- A leg for a standing toy figure of up to 120 g, posed by hand; the same piece serves left and right.
- Datum: hip ball centre. The ankle ball centre lies 13.5 mm behind it and 49.1 mm below.
- Both balls are 10.2 mm and sit between sprung jaws, which press on two opposite sides. The hip jaws open downward and the ankle jaws upward.
- Pupils add toy parts through two round 4.8 mm pin holes, 8 mm apart, with 6.2 × 0.8 mm counterbores.
- Worst load: 10 N, fore or aft, at the ankle while the hip is against its stop.
- It should look mechanical.
- 10,000 a year.

The worst section is the neck just under the hip ball. At 4.4 mm in diameter it sees 10 N × 44.5 mm / 8.4 mm³ ≈ 53 MPa. Polycarbonate yields at about 60 and ABS at about 40, so the leg is polycarbonate.

The ankle lies behind the hip, so the leg needs a bend. I make it a fixed 45 degree knee, since a joint there would be one more brake to carry the figure.

The mould parts at mid thickness, with every hole and pocket in the line of draw. A beam 7.8 mm wide and 7.6 thick surrounds the pin holes. The frames that give the mechanical look are thinned to a 1.4 mm web inside a 1 mm rim. The balls are cored from one face for an even wall. The gate sits in the crown of the hip ball, which no jaw touches.

The part in build123d (millimetres):

```python
"""Leg: the hip ball's centre is the origin, +X is its back, +Y up."""

import math
from build123d import *

DRAFT, FIT_DRAFT = 1, 0.6
UP = (Align.CENTER, Align.CENTER, Align.MIN)
SIDES = (-1, 1)
GRID = 8
HOLE_D = 4.8
COUNTERBORE_D = 6.2
COUNTERBORE_L = 0.8
BEAM_T = 7.6
END_PLAY = 0.2
BALL_D = 10.2
LEAD_IN = 0.5
NECK_D = 4.4
FLUTE_W, FLUTE_FLOOR = 1.2, 1.9
BALL_CORE_D, BALL_CORE_TOP, BALL_CORE_MOUTH = 2.4, 1.2, 3.4  # balls are cored from the -Z side for an even wall; the rim is eased
LEG_HOLES = [(0, -16.7), (0, -16.7 - GRID)]
LEG_BEAM, LEG_BEAM_W = (-13, -29), GRID - END_PLAY
KNEE = (-4, -31.6)
KNEE_D, KNEE_T, KNEE_HOLE_D = 7.8, 8, 3.4
KNEE_DIMPLE_D, KNEE_DIMPLE_R, KNEE_DIMPLE_DEEP = 1, 2.8, 0.4
KNEE_BEND, SHIN_L = 45, 24.8
ANKLE = (KNEE[0] + SHIN_L * math.sin(math.radians(KNEE_BEND)), KNEE[1] - SHIN_L * math.cos(math.radians(KNEE_BEND)))
LEG_FRAME_T, WEB_T, RIM_W = 4.2, 1.4, 1
LEG_KNOB_D, LEG_KNOB_T = 3.6, 4.4
LEG_KNOBS = [(-11, -11.4), (11.6, -11.8)]
LEG_FRAMES = [
    [(-11.6, -10.4), (-11.4, -12.8), (-2.6, -21), (-2.6, -13.6)],  # front bracket
    [(12, -10.8), (2.6, -13.6), (2.6, -19.6), (11.8, -13)],  # rear bracket
    [(-0.4, -32.6), (5.6, -40.8), (12.2, -37.4), (6.4, -29.6)],  # calf
    [(-6.4, -34), (-1.8, -42.6), (3.6, -39.6), (-2.4, -33)],  # shin guard
]
LEG_PISTONS = [((-10, -12), (-6.4, -29.4), 3, 2), ((12, -12.4), (7.2, -31.6), 2.6, 1.8)]  # from, to, barrel, rod
WAIST_POCKET = [(-2.8, 1.3), (-1.2, 0.45), (1.2, 0.45), (2.8, 1.3), (2.8, -1.3), (1.2, -0.45), (-1.2, -0.45), (-2.8, -1.3)]
WAIST_POCKET_DEEP = 0.8


def outline(points, both_sides=False):
    """A polygon, or one that is completed by its mirror image across X."""
    if both_sides:
        points = points + [(x, -y) for x, y in reversed(points) if y]
    clockwise = sum(a[0] * b[1] - a[1] * b[0] for a, b in zip(points, points[1:] + points[:1])) < 0
    with BuildSketch() as sketch:
        Polygon(*(points[::-1] if clockwise else points), align=None)
    return sketch.sketch


def disc(at, d):
    with BuildSketch() as sketch:
        with Locations(at):
            Circle(d / 2)
    return sketch.sketch


def oblong(at, length, width, radius=0):
    with BuildSketch() as sketch:
        with Locations(at):
            RectangleRounded(length, width, radius) if radius else Rectangle(length, width)
    return sketch.sketch


def drafted(sketch, height, draft=DRAFT):
    with BuildPart() as prism:
        extrude(sketch, amount=height, taper=draft)
    return prism.part


def sunk(sketch, face, floor, draft=DRAFT):
    """The room of a drafted pocket, from the height face down to floor."""
    return drafted(sketch, face - floor, draft).mirror(Plane.XY.offset(face / 2))


def add_slabs(thick, *sketches):
    """Plates that are drafted both ways from the parting plane."""
    halves = [drafted(sketch, thick / 2) for sketch in sketches]
    add(halves + [half.mirror(Plane.XY) for half in halves])


def rounded(room, radius, blind):
    """The room of a pocket with its upright corners rounded, and those at its floor if it is blind."""
    with BuildPart() as pocket:
        add(room)
        floor, *_, mouth = pocket.faces().sort_by(Axis.Z)
        corners = pocket.edges() - mouth.edges()
        fillet(corners if blind else corners - floor.edges(), radius)
    return pocket.part


def cut_pockets(thick, floor, *sketches, radius=0):
    """Drafted pockets in both faces of a plate."""
    rooms = [sunk(sketch, thick / 2, floor) for sketch in sketches]
    if radius:
        rooms = [rounded(room, radius, floor > 0) for room in rooms]
    add(rooms + [room.mirror(Plane.XY) for room in rooms], mode=Mode.SUBTRACT)


def cut_windows(thick, *sketches, radius=0):
    """Openings that are drafted from both faces."""
    cut_pockets(thick, 0, *sketches, radius=radius)


def add_rod(start, end, d, mode=Mode.ADD):
    way = Vector(end) - Vector(start)
    with Locations(Plane(Vector(start), z_dir=way)):
        Cylinder(d / 2, way.length, align=UP, mode=mode)


def add_piston(start, end, barrel, rod):
    add_rod(start, end, rod)
    add_rod(start, (Vector(start) + Vector(end)) / 2 + (Vector(end) - Vector(start)) / 20, barrel)


def ball_core(at):
    with BuildPart() as core:
        with Locations((*at, -BALL_D / 2)):
            add(drafted(disc((0, 0), BALL_CORE_D), BALL_D / 2 + BALL_CORE_TOP))
            Cone(BALL_CORE_MOUTH / 2 + 1, BALL_CORE_D / 2 - 0.1, LEAD_IN, align=UP)
    return core.part


def add_ball(at, root, neck=NECK_D, fluted=False):
    """A ball on its neck, which starts at root."""
    add_rod(root, at, neck)
    way = Vector(at) - Vector(root)
    if fluted:
        with BuildSketch(mode=Mode.PRIVATE) as flute:
            with Locations(Vector(root) + way * (1 - BALL_D / 4 / way.length) / 2):
                SlotOverall(way.length - BALL_D / 2, FLUTE_W, rotation=math.degrees(math.atan2(way.Y, way.X)))
        cut_pockets(neck + 0.2, FLUTE_FLOOR, flute.sketch)
    with Locations(at):
        Sphere(BALL_D / 2)
    add(ball_core(at), mode=Mode.SUBTRACT)


def pin_hole(length, draft=FIT_DRAFT):
    """The room of a counterbored pin hole along Z."""
    flare = length / 2 * math.tan(math.radians(draft))
    with BuildPart() as hole:
        Cone(HOLE_D / 2, HOLE_D / 2 + flare, length / 2, align=UP) if draft else Cylinder(HOLE_D / 2, length / 2, align=UP)
        mirror(about=Plane.XY)
        with Locations(*[(0, 0, side * length / 2) for side in SIDES]):
            Cylinder(COUNTERBORE_D / 2, 2 * COUNTERBORE_L)
    return hole.part


def frame_pocket(points):
    """What lies inside the rim of a frame, clear of the leg's knee."""
    with BuildSketch() as pocket:
        add(outline(points))
        offset(amount=-RIM_W, kind=Kind.INTERSECTION)
        add(disc(KNEE, KNEE_D + 0.4), mode=Mode.SUBTRACT)
    return pocket.sketch


top, bottom = LEG_BEAM
with BuildPart() as leg:
    add_ball((0, 0), (0, top - 0.5), fluted=True)
    add_ball(ANKLE, KNEE, fluted=True)
    add_slabs(LEG_FRAME_T, *map(outline, LEG_FRAMES))
    for piston in LEG_PISTONS:
        add_piston(*piston)
    cut_pockets(NECK_D + 0.2, WEB_T / 2, *map(frame_pocket, LEG_FRAMES))
    add_slabs(LEG_KNOB_T, *[disc(knob, LEG_KNOB_D) for knob in LEG_KNOBS])
    add_slabs(BEAM_T, oblong((0, (top + bottom) / 2), LEG_BEAM_W, top - bottom, 2 * RIM_W))
    add_slabs(KNEE_T, disc(KNEE, KNEE_D))
    with Locations(*LEG_HOLES):
        add(pin_hole(BEAM_T), mode=Mode.SUBTRACT)
    cut_pockets(BEAM_T, BEAM_T / 2 - WAIST_POCKET_DEEP, Pos(0, LEG_HOLES[0][1] - GRID / 2) * outline(WAIST_POCKET))
    cut_windows(KNEE_T, disc(KNEE, KNEE_HOLE_D))
    with Locations(*[(*KNEE, side * KNEE_T / 2) for side in SIDES]):
        with PolarLocations(KNEE_DIMPLE_R, 4, 45):
            Cylinder(KNEE_DIMPLE_D / 2, 2 * KNEE_DIMPLE_DEEP, mode=Mode.SUBTRACT)

result = leg.part
```
